- Turns 80 L/s of water from straight up to the robot's right, on top of a water cannon's slewing housing, and carries the rest of the cannon.
- Datum: slew axis, at the housing's top face.
- Housing: 125 bore, free for 23 down to a bearing; the elbow rests on its outer ring, 117 to 125, holds it down, and keeps clear of its fixed inner ring, 108 outside. Five radial 10 mm holes 9 down, at 30°, 150°, 210°, 270° and 330° from the left, counted by way of the back.
- In that bore stands a fixed spigot: a 107 clip at the bottom, 100 diameter up to 16.5 below the face, then a 95.7 nose to 3 below. The nose's O-ring seals in a 96 bore.
- Outlet: butt-welded to an aluminium bend, 104 outside and 92 bore, 66 to the right, centre 67 up.
- A G1/2 male fitting enters from behind, 14 left and 45 up; its shoulder is 56 behind the axis.
- 16 bar test; 3.6 kN recoil acting up to 185 from the outlet's centre.
- Dirty water and foam; 100 a year.

Only 67 mm of height is available for a right-angle turn, so the centreline radius is 58 mm. That is about half the pipe's outside diameter, far too tight for bent tube. The elbow is sand-cast in A356 round a core, and a simple pattern is affordable at 100 a year.

The bore stays 92 mm through the bend, where water runs at 12 m/s. The wall is 6 mm, to match the casting that it is welded to. At 16 bar the inside of the bend sees 1.6 × (58² − 12²) / (12² − 6²) = 48 N/mm², and the recoil's 667 N·m twists the pipe with about 8 N/mm².

The milled pilot is 124.94 mm, so its 0.06 play keeps the O-ring's bore true to the nose. A 110 mm recess clears the clip and the spigot's shoulder. Five dowel holes, 8.5 deep, are reamed together with the housing's.

A tapered boss, cast on the back, gives the G1/2 thread its depth. Powder coat covers the outside; the fits are masked.

The part in build123d (millimetres):

```python
"""Slew elbow. The origin is on the slew axis, 94 below the housing's top face; x is the robot's left, y up, z forward."""

import math
from build123d import *

X, Y, Z = Vector(1, 0, 0), Vector(0, 1, 0), Vector(0, 0, 1)
G12 = (20.96, 1.814)


def sin(degrees):
    return math.sin(math.radians(degrees))


def cos(degrees):
    return math.cos(math.radians(degrees))


SLEW = Vector(0, -99, 551)
SWIVEL_L = 94
PADS = (150, 210, 270, 330, 30)
SEAL_D = 96
RACE_D = 125
RACE_W = 13
RACES = (4, 58)
PILOT_PLAY = 0.06
DOWEL_D = 10
DOWEL_IN = 8.5
COLLAR_D = 140
PIN_Z = 85
RECESS_D = 110
WAY_R, WAY_WALL, BEND_R, LEG_Z, LEG_X = 52, 6, 58, 712, -66
SPRAY = Vector(14, -28, 690)


def at(point, z=Z, x=None):
    """A place with its z axis along z."""
    z = Vector(z)
    return Plane(Vector(point), Vector(x) if x is not None else X if abs(z.X) < 1e-6 else Y if abs(z.Y) < 1e-6 else Z.cross(z), z).location


def spot(place, *point):
    return (place * Pos(*point)).position


def along(place, way=Z):
    return spot(place, *way) - place.position


def half(*corners):
    """The half section of a turned piece from (diameter, z); a third number chamfers that corner."""
    given, points = [Vector(c[0] / 2, 0, c[1]) for c in corners], []
    for k, (p, corner) in enumerate(zip(given, corners)):
        near = (given[k - 1], given[(k + 1) % len(given)])
        points += [p + (q - p).normalized() * corner[2] for q in near] if len(corner) > 2 else [p]
    return Face(Wire.make_polygon(points))


def bore(points, way, *corners):
    """Cuts a hole of this half section (diameter, depth) in from each point."""
    tool = Solid.revolve(half((0, corners[0][1]), *corners, *([(0, corners[-1][1])] if corners[-1][0] else [])), 360, Axis.Z)
    add([tool.moved(at(p, way)) for p in points], mode=Mode.SUBTRACT)


def drill(points, way, d, depth, sink=0):
    bore(points, way, *([(sink, 0), (d, (sink - d) / 2)] if sink else [(d, 0)]), (d, depth))


CLIP_Z = RACES[1] + RACE_W


def pipe_along(path, r):
    """A round bar along lines and arcs."""
    return Solid.sweep(Face(Wire.make_circle(r, Plane(path[0] @ 0, z_dir=path[0] % 0))), Wire(path))


def turtle(point, heading, *moves):
    """A path in the XY plane: a number goes straight on, (radius, degrees) turns to the left."""
    point, edges = Vector(point), []
    for move in moves:
        way = Vector(cos(heading), sin(heading), 0)
        if isinstance(move, tuple):
            hub = point + Z.cross(way) * math.copysign(move[0], move[1])
            middle, end = (hub + (point - hub).rotate(Axis.Z, move[1] * k) for k in (0.5, 1))
            edges.append(Edge.make_three_point_arc(point, middle, end))
            point, heading = end, heading + move[1]
        else:
            edges.append(Edge.make_line(point, point + way * move))
            point += way * move
    return edges


def pilot(place):
    """The end of a casting that goes into a swivel housing, in the housing's coordinates."""
    return Solid.revolve(half((0, CLIP_Z), (RACE_D - PILOT_PLAY, CLIP_Z, 1), (RACE_D - PILOT_PLAY, SWIVEL_L), (COLLAR_D, SWIVEL_L), (COLLAR_D, SWIVEL_L + 6), (2 * WAY_R - 4, SWIVEL_L + 8), (0, SWIVEL_L + 8)), 360, Axis.Z).moved(place)


def machine_pilot(place):
    bore([spot(place, 0, 0, CLIP_Z)], along(place), (RECESS_D, 0), (RECESS_D, 7.5), (SEAL_D + 2, 7.5), (SEAL_D, 8.5), (SEAL_D, SWIVEL_L - CLIP_Z - 2))
    for p, way in radial(RACE_D, PADS, PIN_Z):
        drill([spot(place, *p)], along(place, way), DOWEL_D, DOWEL_IN)


SLEW_SEAT = at((0, 0, 0), Y, X)
LEG_Y = LEG_Z - SLEW.Z
SPRAY_PORT = Vector(SPRAY.X, SPRAY.Z - SLEW.Z, SLEW.Y - SPRAY.Y + 15)


def slew_elbow_path(past=0):
    return turtle((0, SWIVEL_L - 4 - past), 90, LEG_Y - BEND_R - SWIVEL_L + 4 + past, (BEND_R, 90), -LEG_X - BEND_R + past)


def slew_elbow_outside(past=0):
    with BuildPart() as outside:
        add(pipe_along(slew_elbow_path(past), WAY_R))
        add(Solid.make_cone(17, 22, 44, Plane(at(SPRAY_PORT, Z))))
    return outside.part


def radial(d, angles, z):
    """Points on a diameter, each with the way inward."""
    return [(Vector(d / 2 * cos(a), d / 2 * sin(a), z), Vector(-cos(a), -sin(a), 0)) for a in angles]


with BuildPart() as elbow:
    add([slew_elbow_outside(), pilot(SLEW_SEAT)])
    add(pipe_along(slew_elbow_path(30), WAY_R - WAY_WALL), mode=Mode.SUBTRACT)
    machine_pilot(SLEW_SEAT)
    drill([SPRAY_PORT], Z, G12[0], 50)

result = elbow.part
```
